- Lifts one corner of a 35 g indoor quadcopter; turns anticlockwise seen from above and blows downward.
- Heights are from the hub's lower face.
- Shaft: plain steel, 0.8 mm, its end 4.2 mm up. The propeller must come off and go on in a school workshop, without glue.
- Duct round it: 32.2 mm bore at -2.5, widening by 1 degree a side up to +2.8, then flaring to a lip at +4.5. The blade tips must stay below the lip.
- Fixed parts underneath reach up to -0.8.
- Duty: about 9 g of thrust at 25,500 rpm in hover, 22 g at 40,500 rpm with 1.0 mN m, and 45,000 rpm for moments. Frequent knocks.
- Our press fills 0.6 mm in nylon, 0.9 mm in ABS and 1 mm in polycarbonate.
- Quantity: 10,000 a year.

Thin blades and knocks both point to nylon: it is tough, and the press fills it at 0.6 mm. I mould it in PA6 in a plain two-plate tool.

The diameter is 31 mm, which leaves nearly 0.7 mm to the duct at the tips. Four broad cambered blades make the thrust within that circle. Measured upright, their sections fall from 0.9 mm near the hub to 0.65 mm at the tip, round in front and run out to about 0.2 mm behind. At 45,000 rpm each blade, about 0.054 g centred at 9 mm, pulls with 11 N on about 4 mm² at the hub, or under 3 MPa. A 0.4 mm fillet blends it into the hub.

The hub is 7 mm across and cored from below to a wall of about 0.8 mm, round a 2.5 mm boss. Three flats on a 0.71 mm circle crush onto the 0.8 mm shaft, and the material moves into the 0.9 mm bore between them. Full torque asks for only 1.0 / 0.4 = 2.5 N at the shaft's surface. The bore ends 4.2 mm up, so the shaft's end sets the running height.

The part in build123d (millimetres):

```python
"""Propeller CCW."""

import functools
from math import copysign, hypot, radians, sqrt, tan
from build123d import *

DRAFT = 1
MOTOR_Z = 1.8
SHAFT_Z1 = 22.4
PROP_D, PROP_Z, BLADES = 31, 20, 4
HUB_D, HUB_H, HUB_CROWN, HUB_EDGE_R, HUB_DRAFT, ROOT_R = 7, 7.3, 0.5, 1.2, 0.6, 0.4
HUB_ROOM_D, HUB_ROOM_H, BOSS_D = 5.2, 6.1, 2.5
PROP_BORE, PROP_FLATS = 0.9, 0.71  # three flats crush on the 0.8 shaft, into the room between them
PROP_BORE_H = MOTOR_Z + SHAFT_Z1 - PROP_Z
AEROFOIL = [(0.02, 0.55), (0.08, 0.88), (0.25, 1), (0.5, 1), (0.75, 0.95), (0.9, 0.8), (1, 0.32)]  # share of the chord, share of the section's height
BLADE = [  # radius, leading edge (across, height), trailing edge (across, height), camber, height of the section; the melt needs 0.6 between the edges
    (2.2, 1.7, 5.2, -1.5, 1.0, 0.3, 1.2),
    (4.5, 2.9, 5.2, -2.7, 1.1, 0.4, 0.9),
    (7.3, 3.3, 4.9, -3.3, 1.4, 0.5, 0.75),
    (10.2, 3.2, 4.4, -3.3, 1.8, 0.4, 0.68),
    (13.0, 2.7, 3.9, -3.2, 2.1, 0.3, 0.65),
    (16.2, 1.8, 3.2, -2.7, 2.2, 0.2, 0.65),
]


def lean(height, angle=DRAFT):
    """How far a drafted wall moves sideways over a height."""
    return height * tan(radians(angle))


def turned(points):
    """A solid of revolution about Z through (radius, height) points."""
    with BuildPart() as body:
        with BuildSketch(Plane.XZ):
            Polygon(*points, align=None)
        revolve(axis=Axis.Z)
    return body.part


def camber_line(row, share):
    """The middle of a blade's section, at a share of its chord from the leading edge."""
    _, lead_y, lead_z, trail_y, trail_z, camber, _ = row
    return Vector(lead_y + (trail_y - lead_y) * share, lead_z + (trail_z - lead_z) * share + 4 * camber * share * (1 - share))


def blade_section(row):
    """A cambered aerofoil, square to the blade's radius: round at the leading edge, and run out at the trailing edge."""
    stations = [(share, -thick) for share, thick in reversed(AEROFOIL)] + [(0, 0)] + AEROFOIL
    points = [camber_line(row, share) + Vector(0, thick * row[-1] / 2) for share, thick in stations]
    steps = [copysign(sqrt(share), thick) for share, thick in stations]
    with BuildSketch(Plane.YZ.offset(row[0])) as section:
        with BuildLine():
            add(Edge.make_spline(points, parameters=steps))
            Line(points[0], points[-1])
        make_face()
    return section.sketch


@functools.cache
def make_propeller_ccw():
    top_r = HUB_D / 2 - lean(HUB_H, HUB_DRAFT)
    with BuildPart() as blade:
        loft([blade_section(row) for row in BLADE])
        Cylinder(PROP_D / 2, 4 * HUB_H, mode=Mode.INTERSECT)
    with BuildPart() as propeller:
        with BuildSketch(Plane.XZ) as hub:
            with BuildLine():
                Polyline((0, HUB_H), (0, 0), (HUB_D / 2, 0), (top_r, HUB_H - HUB_CROWN))
                TangentArc((0, HUB_H), (top_r, HUB_H - HUB_CROWN), tangent=(1, 0))
            make_face()
            fillet(hub.vertices().sort_by_distance((top_r, HUB_H - HUB_CROWN, 0))[0], HUB_EDGE_R)
        revolve(axis=Axis.Z)
        with PolarLocations(0, BLADES):
            add(blade.part)
        slope = lean(HUB_ROOM_H, 1)  # the hub is cored from below, round a boss for the shaft
        add(turned([(BOSS_D / 2 - slope, 0), (HUB_ROOM_D / 2 + slope, 0), (HUB_ROOM_D / 2, HUB_ROOM_H - 0.3), (HUB_ROOM_D / 2 - 0.3, HUB_ROOM_H), (BOSS_D / 2, HUB_ROOM_H)]), mode=Mode.SUBTRACT)
        with BuildSketch():
            Circle(PROP_BORE / 2)
            RegularPolygon(PROP_FLATS / 2, 3, major_radius=False, mode=Mode.INTERSECT)
        extrude(amount=PROP_BORE_H, mode=Mode.SUBTRACT)
        add(turned([(0, 0), (PROP_BORE / 2 + 0.2, 0), (PROP_FLATS / 2 - 0.05, 0.35), (0, 0.35)]), mode=Mode.SUBTRACT)
        fillet([edge for edge in propeller.edges().filter_by(GeomType.BSPLINE) if abs(hypot(edge.center().X, edge.center().Y) - HUB_D / 2) < 0.1], ROOT_R)
    return propeller.part


result = make_propeller_ccw()
```
